- Function: carries the rubber of a small free roller that fills a gap in the rim of a robot's rear wheel.
- Runs on a fixed, polished 4 mm stainless dowel.
- Sits in a pocket 28 mm wide, between flat aluminium walls.
- The rubber tread is 26 long, centred in the pocket, and 20 across at its crown. It must not rub on the walls.
- Worst load is 500 N across the roller; side thrust goes into the pocket's walls.
- It turns only now and then, in rain and grit, and nobody will oil it.
- Quantity: 2,400 a year.

A 20 mm roller has little room for ball bearings, and this one turns seldom. The core is therefore its own bearing: PA6 running dry on the dowel. At 500 N the pressure is 500 / (4 x 27) = 4.6 MPa, which nylon carries at such low use.

The bore is 4.2. The 0.2 mm of play leaves room for the nylon to swell with water and for fine dirt.

The outside is 12, which leaves 4 mm of rubber at the crown and a nylon wall of 3.9.

The length does the remaining work. At 27 the core stands 0.5 out of the rubber at each end, so nylon and not rubber meets the pocket's walls. The side play is 1 in all when dry, and the wet takes most of it. Soaked through, PA6 grows by about 2.5%: 27 x 0.025 = 0.7, so the core reaches 27.7 and keeps 0.3 of play. A core of 27.5, with 0.5 of play when dry, would end up 0.2 longer than its pocket is wide, and jam.

The shape is a plain tube, so it is drilled and parted from rod, with no tool to pay for.

CAD program (CadQuery, mm):

```python
"""Small roller core. Its ends stand out of the rubber and take the thrust."""

import cadquery as cq

SMALL_CORE = (4.2, 12, 27)  # bore, outside and length, which grows to 27.7 when soaked, in a pocket of 28

bore, outside, length = SMALL_CORE
core = (
    cq.Workplane("XY")
    .workplane(offset=-length / 2)
    .circle(outside / 2)
    .circle(bore / 2)
    .extrude(length)
)

result = core
```
